On top of a prosthetic knee we need the male half of the joint that aligns the socket. Take z = 0 at the knee head's flat top, on the joint's axis.

The aluminium head has a round-ended slot there, 31 mm long across the leg, 10 mm wide and 7.3 mm deep. Three M6 bolts come up through its floor, on the axis and at 10.5 mm to each side. They end 0.5 mm below the top and pull 12 kN each.

From above comes a standard four-screw receiver. Its spherical seat has a 25 mm radius centred at z -16.5. Its M8 screws slope 14 degrees, and their tips meet the joint 7.5 mm from the axis at z 13.5. It tilts 7 degrees each way.

At every step the joint takes up to 131 N m of bending, and some twist about the leg. Sweat reaches it. 300 a year.

The neck under the screws is the weak section. At 12.9 mm square it has 358 mm³, so 131 N m would make 366 MPa if the neck took it all. That calls for hardened steel: 420 stainless, which also stands sweat. The root has a 2.5 mm radius that ends below the screws' tips.

The dome's base is 36 mm wide. The bolts' 36 kN keep it shut on the head up to about 200 N m, so the bolts hardly feel the steps.

A tenon, 0.05 mm smaller than the slot, takes twist on its flanks if friction ever gives way. It also gives the M6 threads depth: they start at its underside, 7 mm down, and the drilled holes end well below the neck.

Dome and base are turned from bar. The four undercut flanks and the tenon are milled, then the piece is hardened.

CAD program (CadQuery, mm):

```python
"""Knee pyramid."""

import math
import cadquery as cq

DOME_R, DOME_CENTRE, DOME_D = 25, -16.5, 36
PYRAMID_AF, PYRAMID_D, PYRAMID_TOP, PYRAMID_LAND, UNDERCUT = 16.5, 19.6, 18.5, 2, 14
PYRAMID_ROOT = 2.5  # the neck bends at every step; its radius ends below the set screws' tips
TENON_W = 10
TENON_L = 31
TENON_H = 7
TENON_FIT = 0.05
PYRAMID_BOLTS = [k * (TENON_L - TENON_W) / 2 for k in (-1, 0, 1)]  # M6, class 12.9, 12 kN each at 13 N m: the base stays shut to 200 N m, and grips to 70 of twist
PYRAMID_THREAD_L, PYRAMID_DRILL_L = 8, 9.5  # the holes end below the neck


def sin(angle):
    return math.sin(math.radians(angle))


def cos(angle):
    return math.cos(math.radians(angle))


def dome_z(diameter):
    return DOME_CENTRE + math.sqrt(DOME_R**2 - diameter**2 / 4)


NECK_Z = dome_z(PYRAMID_D)
NECK_HALF = PYRAMID_AF / 2 - (PYRAMID_TOP - PYRAMID_LAND - NECK_Z) * sin(UNDERCUT) / cos(UNDERCUT)


def drilled(d, depth):
    """A blind M6 hole up from z = 0, with the point of a 140 degree drill."""
    return (
        cq.Workplane("XZ")
        .polyline([
            (0, 0),
            (6 / 2, 0),
            (6 / 2, PYRAMID_THREAD_L),
            (d / 2, PYRAMID_THREAD_L),
            (d / 2, depth),
            (0, depth + d / 2 * sin(20) / cos(20)),
        ])
        .close()
        .revolve(360, (0, 0, 0), (0, 1, 0))
    )


def pyramid_on_dome():
    mid_d = (DOME_D + PYRAMID_D) / 2
    body = (
        cq.Workplane("XZ")
        .moveTo(0, 0)
        .lineTo(DOME_D / 2, 0)
        .lineTo(DOME_D / 2, dome_z(DOME_D))
        .threePointArc((mid_d / 2, dome_z(mid_d)), (PYRAMID_D / 2, NECK_Z))
        .lineTo(PYRAMID_D / 2, PYRAMID_TOP)
        .lineTo(0, PYRAMID_TOP)
        .close()
        .revolve(360, (0, 0, 0), (0, 1, 0))
    )
    flank = (
        cq.Workplane("XZ")
        .polyline([
            (NECK_HALF, NECK_Z),
            (PYRAMID_D, NECK_Z),
            (PYRAMID_D, PYRAMID_TOP),
            (PYRAMID_AF / 2, PYRAMID_TOP),
            (PYRAMID_AF / 2, PYRAMID_TOP - PYRAMID_LAND),
        ])
        .close()
        .extrude(PYRAMID_D, both=True)
        .edges("|Y")
        .edges("<X")
        .fillet(PYRAMID_ROOT)
    )
    for k in range(4):
        body = body.cut(flank.rotate((0, 0, 0), (0, 0, 1), 90 * k))
    return body


pyramid = (
    cq.Workplane("XY")
    .slot2D(TENON_L - TENON_FIT, TENON_W - TENON_FIT, 90)
    .extrude(-TENON_H)
    .union(pyramid_on_dome())
)
hole = drilled(5, PYRAMID_DRILL_L)
for y in PYRAMID_BOLTS:
    pyramid = pyramid.cut(hole.translate((0, y, -TENON_H)))

result = pyramid
```
